- Connects a bearing's inner ring and a servo drive to the plate that carries a robot arm.
- Datum: bearing axis; z = 0 at the inner ring's lower face. Ring: 50 mm bore, 8 mm wide.
- Below: a 54 mm clamp disc against the ring, with four M3 screws on a 38 mm circle at 45°. A drive plate, z = −10.5 to −6.5, has two sliding holes for 4 × 20 mm dowels at y = ±15.
- Fixed ring round the hub: z = 8 to 10, 63 mm inside.
- Arm plate: underside z = 16.4, bore 24.2 mm, M3 screws at (±22.5, ±18). Screw heads with 6 mm washers hang 3 mm below it at (±8, ±25.5).
- A cable guide, 19.7 × 9.7 mm, passes through at x = 18, long side along y.
- Load: 4.1 N m torque, 6.6 N m tipping.
- 20 a year.

Journal and plate face must run true to each other, so this is a turned part in 6061, finished on the mill.

The 50 mm journal is 7.85 mm long. The ring stands 0.15 mm beyond it, and the clamp grips the ring against a 54 mm collar. Above the collar a 66 mm rim passes 1 mm over the fixed ring. The rim is 5.4 mm thick and gives the arm plate's M3 screws their threads outside the collar. A 24 mm spigot centres the plate.

Two dowels are pressed 9.35 mm deep, up to a step, and hang down into the drive plate. At 4.1 N m each carries 4.1 / 0.030 = 137 N. Four pockets, 7.5 mm across and 3.5 mm deep, clear the hanging screw heads, and a 20 × 10 mm slot takes the cable guide.

The part in build123d (millimetres):

```python
"""Waist hub. z = 0 is its lower end, 0.15 mm above the inner ring's lower face."""

import math
from build123d import *

WAIST_Z = 72
SHOULDER_Z = 38.65
PIN_GRIP = 0.02
PIN_STOCK = 0.2
LEAD_IN = 0.5
SHEET = 2
SERVO_L = 46.5
SERVO_NOSE = 11.25
SERVO_TAIL = SERVO_L - SERVO_NOSE
SERVO_ROWS = (13, 25)  # tapped holes in the sides and ends, behind the horn's face
SERVO_END_HOLES = (-8, 8)
WAIST_HORN_Z = 45.5
DRIVE_PIN_D, DRIVE_PIN_L, DRIVE_PINS = 4, 20, [(0, -15), (0, 15)]
SLEW_D = 50
SLEW_B = 8
SLEW_Z = 56
SLEW_TOP = SLEW_Z + SLEW_B
RING_PROUD = 0.15  # the inner ring stands out beyond the journal, so that the clamp bears on it
HUB_Z = SLEW_Z + RING_PROUD
HUB_D, HUB_BORE, HUB_SPIGOT_D, HUB_SPIGOT_H = 54, 20, 24, 2.5
HUB_RIM_D, HUB_POCKET_D, HUB_POCKET_DEPTH = 66, 7.5, 3.5
HUB_CABLE_X, HUB_SLOT_L, HUB_SLOT_W = 18, 20, 10
HUB_CLAMP_PCD = 38
HUB_DRILL_DEPTH, HUB_TAP_DEPTH = 7, 6
TURRET_T = 3
TURRET_TOP = SHOULDER_Z - SERVO_TAIL
TURRET_UNDER = TURRET_TOP - TURRET_T
TURRET_SCREWS = [(x, y) for x in (-22.5, 22.5) for y in (-18, 18)]
BAR = 20
CHEEK = 2.5
ROOT_W = BAR + 2 * CHEEK
UP = (Align.CENTER, Align.CENTER, Align.MIN)
SIDES = (-1, 1)


def ring(radius, angles):
    return [(radius * math.cos(math.radians(a)), radius * math.sin(math.radians(a))) for a in angles]


def frame(at, z, y=None):
    """A place whose z axis, and y axis if given, point the given ways."""
    return (Plane(at, z_dir=z) if y is None else Plane(at, x_dir=Vector(y).cross(Vector(z)), z_dir=z)).location


HUB_CLAMP_HOLES = ring(HUB_CLAMP_PCD / 2, range(45, 360, 90))
PAIR_SCREWS = [(x, side * (ROOT_W / 2 + row)) for side in SIDES for row in SERVO_ROWS for x in SERVO_END_HOLES]  # tail holes of two facing servos
HUB_POCKETS = [(x, y) for x, y in PAIR_SCREWS if abs(y) < HUB_RIM_D / 2]
HUB_COLLAR_Z, HUB_RIM_Z, HUB_FACE_Z = (z - HUB_Z for z in (SLEW_TOP, SLEW_TOP + SHEET + 1, WAIST_Z + TURRET_UNDER))
HUB_H = HUB_FACE_Z + HUB_SPIGOT_H
HUB_PIN_DEPTH = WAIST_HORN_Z + DRIVE_PIN_L - HUB_Z

bore, spigot, journal, collar, rim, c = HUB_BORE / 2, HUB_SPIGOT_D / 2, SLEW_D / 2, HUB_D / 2, HUB_RIM_D / 2, LEAD_IN
with BuildPart() as hub:
    with BuildSketch(Plane.XZ):
        Polygon((bore, 0), (journal - c, 0), (journal, c), (journal, HUB_COLLAR_Z), (collar, HUB_COLLAR_Z), (collar, HUB_RIM_Z), (rim, HUB_RIM_Z), (rim, HUB_FACE_Z - c),
                (rim - c, HUB_FACE_Z), (spigot, HUB_FACE_Z), (spigot, HUB_H - c), (spigot - c, HUB_H), (bore, HUB_H), align=None)
    revolve(axis=Axis.Z)
    with Locations(*[frame((x, y, 0), (0, 0, -1)) for x, y in DRIVE_PINS]):  # the pins are pressed in up to the step
        CounterBoreHole((DRIVE_PIN_D - PIN_STOCK) / 2, (DRIVE_PIN_D - PIN_GRIP) / 2, HUB_PIN_DEPTH)
    with BuildSketch():  # for the cable bush
        with Locations((HUB_CABLE_X, 0)):
            SlotOverall(HUB_SLOT_L, HUB_SLOT_W, rotation=90)
    extrude(amount=HUB_H, mode=Mode.SUBTRACT)
    with Locations(*[(x, y, HUB_FACE_Z) for x, y in TURRET_SCREWS]):
        Hole(1.5)  # M3
    with Locations(*[(x, y, HUB_FACE_Z) for x, y in HUB_POCKETS]):  # room for the heads under the turret plate
        Hole(HUB_POCKET_D / 2, HUB_POCKET_DEPTH)
    with Locations(*HUB_CLAMP_HOLES):
        Cylinder(1.5, HUB_TAP_DEPTH, align=UP, mode=Mode.SUBTRACT)  # M3
        Cylinder(1.25, HUB_DRILL_DEPTH, align=UP, mode=Mode.SUBTRACT)

result = hub.part
```
